If a robot joint overruns its software limit, a lug on the next link runs into a rubbery sleeve. This part carries the sleeve and takes the blow. Three joints use the same one.
- Sleeve: polyurethane, 44 outside, 30 long, with a 29 bore that stretches over a 30 mm core. It sits on the casting's machined face.
- Casting: ductile iron, solid for at least 48 mm below that face.
- Worst load: the shoulder motor pushing at its peak of 7,800 N m, with 2,700 N m of weight behind it, on a radius of 200 mm. That is 52.5 kN sideways, centred 23 mm above the face.
- It must never work loose, and nothing may stand above the sleeve.
- Yearly need: 120.

The load bends the pin at the casting's face with 52,500 × 23 = 1,208 N m. A Ø30 section has 2,651 mm³, so the stress is 456 MPa. Mild steel would stay bent at 235; tempered 42CrMo4 holds it with room to spare.

It is a cylinder 70 long, turned and parted off the bar, with one milled flat: 30 carry the sleeve and 40 sit in the iron. The depth matters. At 40 the pressure at the mouth of the hole peaks near 330 MPa, about where ductile iron starts to yield, and at 20 it would be almost three times that.

The diameter is 30.04, for a press fit in a 30 mm hole, so no screw can shake loose. The lower end has a slim lead, 1 by 2 mm, to start it straight. The upper end has a 1 mm chamfer, over which the sleeve slides on.

A fully round pin would give the air in its blind hole no way out. Pressing it home would squeeze 27 cm³ of air into the 0.09 cm³ round the lead: up to 300 bar, which would push back with some 21 kN and could work the pin loose. So a flat 0.5 mm deep runs along the lower 40 mm and lets the air out. It costs a twelfth of the fit's grip. The pin goes in with the flat toward the joint's axis: there it faces neither lug, and the bending stress is nil at its middle and 117 MPa at its edges, a quarter of the peak.

The part in CadQuery (millimetres):

```python
"""Stop pin."""

import cadquery as cq

BUFFER = (44, 30)
STOP_PIN = (30, 40)

STOP_PIN_FIT = STOP_PIN[0] + 0.04
VENT_FLAT = 0.5  # its depth; it lets the air out of the blind hole, and is turned toward the joint's axis
STOP_PIN_PROFILE = [
    (0, -STOP_PIN[1]),
    (STOP_PIN_FIT / 2 - 1, -STOP_PIN[1]),
    (STOP_PIN_FIT / 2, 2 - STOP_PIN[1]),
    (STOP_PIN_FIT / 2, BUFFER[1] - 1),
    (STOP_PIN_FIT / 2 - 1, BUFFER[1]),
    (0, BUFFER[1]),
]


def make_stop_pin():
    pin = cq.Workplane("XZ").polyline(STOP_PIN_PROFILE).close().revolve(360, (0, 0, 0), (0, 1, 0))
    vent = (
        cq.Workplane("XY", origin=(STOP_PIN_FIT / 2 - VENT_FLAT, 0, -STOP_PIN[1]))
        .box(2 * VENT_FLAT, STOP_PIN[0], STOP_PIN[1], centered=(False, True, False))
    )
    return pin.cut(vent)


result = make_stop_pin()
```
